Heights are from the bowl's floor, down negative, in mm.

- Purpose: drains a washbasin and clamps the drain set to it, without giving a cord an easy hold.
- Basin: a recess with its floor at -6.5, flat out to 59 across. From it a 45° seat narrows from 57 to 45 across at -12.5. The hole goes on to the underside at -20.
- Below the basin: gasket, washer and locknut, 16 high together. The nut's thread is 1-5/8-16 (41.3 across).
- Tailpiece: 31.75 across with a 1-1/4-27 male thread 11 long, screwed in from below.
- Flow: 1.9 L/min without water standing in the bowl. No opening higher than 6.
- Load: someone stands in the bowl, 4,450 N on this part.
- Soap, disinfectant, fingernails.
- 1,000 needed each year.

A grating on top would take a cord, so the top is a domed cap with only a 3 mm countersunk eye, and the water enters from the side. Eight round-ended openings, 9.5 × 5 mm, sit in the rim from -6 to -1, 0.5 mm above the recess's floor, on which a film of water stays. They total 337 mm², so 1.9 L/min passes at 94 mm/s.

The cap, 57 mm across at its foot, runs into a 45° cone that fits the basin's seat. There 4,450 N spreads over 960 mm² seen from above, about 4.6 MPa on the resin.

The shank is threaded 41.3 mm and ends at -46, leaving 26 mm below the basin for the 16 mm stack. The bore is 29 mm, then 31.75 mm for the tailpiece's 11 mm of thread.

Free-cutting brass C360 suits so much threading. It is turned in two chuckings, the openings are milled at 45° steps, and the part is polished and chromed.

The model, in CadQuery:

```python
"""Drain spud."""

import math

import cadquery as cq

RECESS_DEPTH = 6.5
CAP_R = 28.5
CAP_TOP_R = 26.5
CAP_RIM_Z = 0.5
CAP_CROWN = 4.5
CAP_EYE = 3
OPENINGS, OPENING, OPENING_Z = 8, (9.5, 5), -3.5
SPUD_D = 41.3
SPUD_BORE = 29
SPUD_L = 46
SPUD_ROOF_Z = -0.5
SPUD_NECK_Z = SPUD_D / 2 - CAP_R - RECESS_DEPTH
TAIL_D = 31.75
TAIL_THREAD = 11

shank, relief = SPUD_D / 2, TAIL_THREAD - SPUD_L

# The crown is a sphere centred on the axis
rise = CAP_CROWN - CAP_RIM_Z
crown_r = (CAP_TOP_R**2 + rise**2) / (2 * rise)
half = math.asin(CAP_TOP_R / crown_r) / 2
crown_mid = (crown_r * math.sin(half), CAP_CROWN - crown_r * (1 - math.cos(half)))

spud = (
    cq.Workplane("XZ")
    .moveTo(0, CAP_CROWN)
    .threePointArc(crown_mid, (CAP_TOP_R, CAP_RIM_Z))
    .lineTo(CAP_R, -RECESS_DEPTH)
    .lineTo(shank, SPUD_NECK_Z)
    .lineTo(shank, 1 - SPUD_L)
    .lineTo(shank - 1, -SPUD_L)
    .lineTo(TAIL_D / 2, -SPUD_L)
    .lineTo(TAIL_D / 2, relief)
    .lineTo(SPUD_BORE / 2, relief)
    .lineTo(SPUD_BORE / 2, SPUD_ROOF_Z)
    .lineTo(0, SPUD_ROOF_Z)
    .close()
    .revolve(360, (0, 0, 0), (0, 1, 0))
)

spud = (
    cq.Workplane("XY", origin=(0, 0, CAP_CROWN))
    .add(spud)
    .newObject([spud.val()])
    .workplane(origin=(0, 0, CAP_CROWN))
    if False
    else spud.copyWorkplane(cq.Workplane("XY", origin=(0, 0, CAP_CROWN)))
    .pushPoints([(0, 0)])
    .cskHole(CAP_EYE, 2 * CAP_EYE, 90)
)

opening = (
    cq.Workplane("XZ", origin=(0, 0, OPENING_Z))
    .slot2D(*OPENING)
    .extrude(CAP_R + 1)
)
for k in range(OPENINGS):
    spud = spud.cut(opening.rotate((0, 0, 0), (0, 0, 1), 360 / OPENINGS * k))

result = spud
```
